A thin ABS end shell has to come off a robot's deck for service without screws showing on its face, and this part links the two. Take the shell's inner wall and the deck's top as datums: the wall is flat from 18 to 98 mm above the deck and curves inward below that. The deck is 8 mm thick, its edge lies 25 mm from the wall, and it has two holes for M4 screws from below, 49 mm from the wall and 28 mm apart. The part stays on the shell. Allow for a 100 N pull on the shell at mid-height, outdoors. We build 200 a year.

Screws through the shell would show, so the bracket is glued to its inner wall and screwed to the deck. I cut it from 3 mm aluminium sheet, 44 mm wide, and bend it twice.

The glued leg starts 22 mm above the deck, where the wall is flat, and runs up to 87 mm. That gives about 44 × 62 mm of glue, with 0.1 mm left for its thickness. Below it the sheet slopes inward at 45°, which keeps it off the shell's curve, and ends in a foot that lies on the deck.

Nobody can hold a nut inside a closed shell, so the foot has two 5.4 mm holes for self-clinching M4 nuts. A pull of 100 N, 55 mm up, bends the foot with 5.5 N m: 5500 / (33.2 × 3² / 6) = 110 MPa across the nuts' holes, under the sheet's yield of about 190.

CAD program (FreeCAD, mm):

```python
"""Shell bracket. Glued into an end shell. The deck's top is at z = 298, and the shell's inner wall at y = -337 with its inside toward +y."""

import math
import FreeCAD as App
import Part
from FreeCAD import Vector

DECK_Z = (290, 298)
BODY_HALF_L = 340
WALL = 3
# metric screws and locknuts are set with thread locker
SHELL_SCREWS = [(-14, -288), (14, -288)]
SHELL_SCREW_LENGTH = 16
CLINCH_HOLE = 5.4


def edges_at(shape, points):
    """The edges whose middles are at these points."""
    return [e for e in shape.Edges if any(e.CenterOfMass.distanceToPoint(p) < 0.01 for p in points)]


wall = WALL + 0.1 - BODY_HALF_L
half_width = 22
t, r = 3, 3
shift = t * math.tan(math.radians(22.5))

# The section of a bent sheet: path is one face, and the metal lies to its left.
path = [
    Vector(0, wall, 385),
    Vector(0, wall, DECK_Z[1] + 22),
    Vector(0, wall + 22, DECK_Z[1]),
    Vector(0, -280, DECK_Z[1]),
]
other = [
    Vector(0, wall + t, 385),
    Vector(0, wall + t, DECK_Z[1] + 22 + shift),
    Vector(0, wall + 22 + shift, DECK_Z[1] + t),
    Vector(0, -280, DECK_Z[1] + t),
]
section = Part.Face(Part.makePolygon(path + other[::-1] + path[:1]))
section.translate(Vector(-half_width, 0, 0))
bracket = section.extrude(Vector(2 * half_width, 0, 0))
bracket = bracket.makeFillet(r + t, edges_at(bracket, path[1:3]))
bracket = bracket.makeFillet(r, edges_at(bracket, other[1:3]))

for x, y in SHELL_SCREWS:
    bracket = bracket.cut(Part.makeCylinder(CLINCH_HOLE / 2, SHELL_SCREW_LENGTH, Vector(x, y, DECK_Z[0])))

result = bracket
Part.show(result)
```
